A small servo locks the cargo lid of a drone in flight by swinging this part through a staple on the lid. Origin on the servo's axis.

- Servo horn: flat disc, 20 across, two M3 threads at radius 7; the head of its central screw, 5.7 across, stands proud.
- Staple: a round bar, 8 across, parallel to the axis and 16 from it when the lid is shut. The slot beside it is 5 wide.
- Swing: 90 degrees between open and locked.
- Pull on the bar: up to 60 N, straight away from the axis. It must stay locked with the servo unpowered.
- Room: 31 mm round the axis, where the staple's slot ends, but only 14 mm on the side away from the opening swing.
- Release: with a flat battery, a rod of up to 3 mm comes in from that 14 mm side, square to the line of pull and 23 from the axis, and pushes the locked hook open by its tip.
- 40 a year, outdoors.

Staying locked without power comes from the shape: the jaw is an arc about the servo's axis, so the bar's pull passes through that axis and has no lever to turn the hook.

The jaw's inner radius is 21 mm. The bar's far side lies at 20, so 1 mm is left for play in the lid. The jaw is 7 mm deep and ends at radius 28. Its root lies about 11.5 mm beside the line of pull, so 60 N gives 690 / 24.5 = 28 MPa, far below what 6061-T6 yields at. One open side lets it swing in and out past the bar. The tip's blunt end lies 20.7 to 25.2 mm up the line of pull, so it meets the whole release rod, which takes up 21.5 to 24.5.

All of this is a flat outline, so it is cut by laser from 3 mm sheet, which leaves 1 mm at each side in the staple's slot. Tumbling takes off the burrs that could catch on the bar. The heel has a 6.5 mm hole over the horn's screw head and two 3.4 mm holes for the M3 screws.

CAD program (OpenSCAD, mm):

```openscad
// Latch hook. Swings through the lid's staple, which lies on +y and pulls straight through the axis.

$fn = 96;

CLEAR_3 = 3.4;  // clearance hole
LATCH_REACH = 16;
KEEPER_D = 8;
HOOK_T = 3;
HORN_SCREW_R = 7;

jaw = LATCH_REACH + KEEPER_D / 2 + 1;

function point(r, angle) = r * [cos(angle), sin(angle)];
function arc(r, from, to) = [for (k = [0:$fn]) point(r, from + (to - from) * k / $fn)];

module hook() {
    outer = arc(jaw + 7, 25, 116);
    inner = arc(jaw, 108, 62);
    heel = arc(11, 62, 320);

    linear_extrude(HOOK_T)
        difference() {
            polygon(concat(outer, [point(jaw + 2, 116)], inner, heel));
            circle(3.25);
            for (x = [-HORN_SCREW_R, HORN_SCREW_R])
                translate([x, 0])
                    circle(d = CLEAR_3);
        }
}

hook();
```
